A bench hot plate (200 a year) needs four walls round a steel deck of 338.8 × 250.8 mm with 16.4 mm corners, centred at x −31, top at z 205, its front leaning back 18° from z 101 (x rearward from the plate's centre, z from the bench). The front takes a 28 × 22 mm switch at y −73, z 83 and a 15 × 7 mm USB socket at y 69, z 80 with screws 29 mm apart; M4 chassis screws enter both sides at x −140 and 80, z 22, and M4 hinge screws the rear at y ±45.5 and ±70.5, z 193, over a backing plate down to z 161. The walls come down over a rear panel 200 mm wide, ending at z 112, whose connectors reach y ±84 and z 101, let fan air out above it, and bear 4.6 N·m from the lid's hinges.

One strip of 1.52 mm DC01 steel forms all four walls, laser cut, folded and powder coated, since 200 a year would not repay a mould. Its 18 mm corners follow the deck and leave a 0.1 mm gap for the weld.

A single strip has a single seam, 0.2 mm wide in the middle of the rear wall. It takes up the folding tolerance and is welded last, and the hinge backing bridges its upper part.

The rear opening is 180 mm wide and runs from the foot up to z 104, so the walls pass the connectors on their way down. They still lap the panel by 10 mm at each side and 8 mm at the top. Twenty upright slots of 32 × 4 mm, from z 119 to 151, let the air out above the panel and stay 10 mm below the hinge backing. Holes for the M4 screws are 4.5 mm.

CAD program (FreeCAD, mm):

```python
"""Housing band. The four walls in one strip, tacked round the deck from the front; its own seam takes up the tolerance and is welded last.
The weld to the deck is dressed round; it is drawn square"""

import FreeCAD as App
import Part
from FreeCAD import Vector
from math import cos, radians, tan

T = 1.52
CLEAR = {3: 3.4, 4: 4.5, 5: 5.5}
SEAM = 0.1
FRONT, REAR, WIDTH, CORNER = -202, 140, 254, 18
FOOT_H, KNEE, DECK = 12, 101, 205
SLOPE = 18
BROW_R = 8
SIDE_X, SIDE_Z = (-140, 80), 22
NOTCH_W, NOTCH_TOP, OUTLET_Y, OUTLET_Z = 180, 104, 50, 135  # openings for the rear panel and the warm air
ROCKER_Y = -73
ROCKER_Z = 83
ROCKER_CUT = (28, 22)
USB_Y, USB_Z, USB_CUT, USB_SCREWS = 69, 80, (15, 7), 29
HINGE_Y = 58
HINGE_RISE = 1
HINGE_HOLES = (25, 13)
HINGE_Z = DECK + HINGE_RISE

FORE = Vector(-1, 0, 0)
AFT = Vector(1, 0, 0)
UP = Vector(0, 0, 1)
USB_SEATS = [(Vector(FRONT, USB_Y + s * USB_SCREWS / 2, USB_Z), FORE) for s in (-1, 1)]
SIDE_SEATS = [(Vector(x, s * WIDTH / 2, SIDE_Z), Vector(0, s, 0)) for s in (-1, 1) for x in SIDE_X]
HINGE_SCREW_Y = [a * HINGE_Y + b * HINGE_HOLES[0] / 2 for a in (-1, 1) for b in (-1, 1)]
HINGE_SEATS = [(Vector(REAR, y, HINGE_Z - HINGE_HOLES[1]), AFT) for y in HINGE_SCREW_Y]

LEAN = tan(radians(SLOPE))
SLOPE_FOOT = FRONT + SEAM / cos(radians(SLOPE))  # x of the slope at the height of the knee
TOP = DECK - SEAM
BEND_X = FRONT + CORNER  # the front corners end here and the flat sides begin


def slope_z(x):
    """Height of the slope at x."""
    return KNEE + (x - SLOPE_FOOT) / LEAN


def plan(inset):
    """The round-cornered outline of the housing, as a solid column."""
    column = Part.makeBox(REAR - FRONT - 2 * inset, WIDTH - 2 * inset, DECK,
                          Vector(FRONT + inset, -WIDTH / 2 + inset, FOOT_H))
    upright = [e for e in column.Edges if e.BoundBox.ZLength > DECK / 2]
    return column.makeFillet(CORNER - inset, upright)


def side_profile():
    """The side view behind the front corners, across the full width."""
    brow_x = SLOPE_FOOT + (TOP - KNEE) * LEAN
    points = [(BEND_X, 0), (2 * REAR, 0), (2 * REAR, TOP), (brow_x, TOP), (BEND_X, slope_z(BEND_X))]
    wire = Part.makePolygon([Vector(x, -WIDTH, z) for x, z in points + points[:1]])
    body = Part.Face(wire).extrude(Vector(0, 2 * WIDTH, 0))
    brow = [e for e in body.Edges if e.CenterOfMass.distanceToPoint(Vector(brow_x, 0, TOP)) < 0.01]
    return body.makeFillet(BROW_R - SEAM, brow)


def front_corner(s):
    """A front corner; its top edge follows the slope outside and is square to the wall."""
    centre = Vector(BEND_X, s * (WIDTH / 2 - CORNER), FOOT_H)
    wall = Part.makeCylinder(CORNER, DECK, centre, UP, 90).rotated(centre, UP, 90 if s > 0 else 180)
    wall = wall.cut(Part.makeCylinder(CORNER - T, DECK, centre, UP))
    middle = Vector(centre.x, centre.y, slope_z(BEND_X))
    rims = []
    for r in (CORNER - 2 * T, CORNER + 2 * T):
        ellipse = Part.Ellipse(middle + Vector(-r, 0, -CORNER / LEAN), middle + Vector(0, s * r, 0), middle)
        rims.append(ellipse.toShape(radians(-5), radians(95)))
    return wall.cut(Part.makeRuledSurface(*rims).extrude(Vector(0, 0, DECK)))


def opening(x, y, z, width, height):
    """A rectangular cutter through the front or rear wall, centred on its point."""
    return Part.makeBox(4 * T, width, height, Vector(x - 2 * T, y - width / 2, z - height / 2))


def slot(y, z, length, width):
    """An upright slot through the rear wall."""
    x, r, h = REAR + 2 * T, width / 2, (length - width) / 2
    a, b = Vector(x, y - r, z + h), Vector(x, y + r, z + h)
    c, d = Vector(x, y + r, z - h), Vector(x, y - r, z - h)
    wire = Part.Wire([
        Part.Arc(a, Vector(x, y, z + h + r), b).toShape(),
        Part.LineSegment(b, c).toShape(),
        Part.Arc(c, Vector(x, y, z - h - r), d).toShape(),
        Part.LineSegment(d, a).toShape(),
    ])
    return Part.Face(wire).extrude(Vector(-4 * T, 0, 0))


walls = plan(0).cut(plan(T)).common(side_profile())
front = Part.makeBox(T, WIDTH - 2 * CORNER, slope_z(FRONT) - FOOT_H,
                     Vector(FRONT, -WIDTH / 2 + CORNER, FOOT_H))
band = walls.multiFuse([front, front_corner(-1), front_corner(1)]).removeSplitter()

band = band.cut(opening(REAR, 0, NOTCH_TOP / 2, NOTCH_W, NOTCH_TOP))
band = band.cut(opening(REAR, 0, DECK / 2, 2 * SEAM, DECK))

cutters = [
    opening(FRONT, ROCKER_Y, ROCKER_Z, *ROCKER_CUT),
    opening(FRONT, USB_Y, USB_Z, *USB_CUT),
]
for y in (-OUTLET_Y, OUTLET_Y):
    for i in range(10):
        cutters.append(slot(y + 8 * (i - 4.5), OUTLET_Z, 32, 4))  # air outlets
for places, d in ((SIDE_SEATS, CLEAR[4]), (USB_SEATS, CLEAR[3]), (HINGE_SEATS, CLEAR[4])):
    for origin, out in places:
        cutters.append(Part.makeCylinder(d / 2, 4 * T, origin - out * (2 * T), out))

result = band.cut(cutters)
Part.show(result)
```
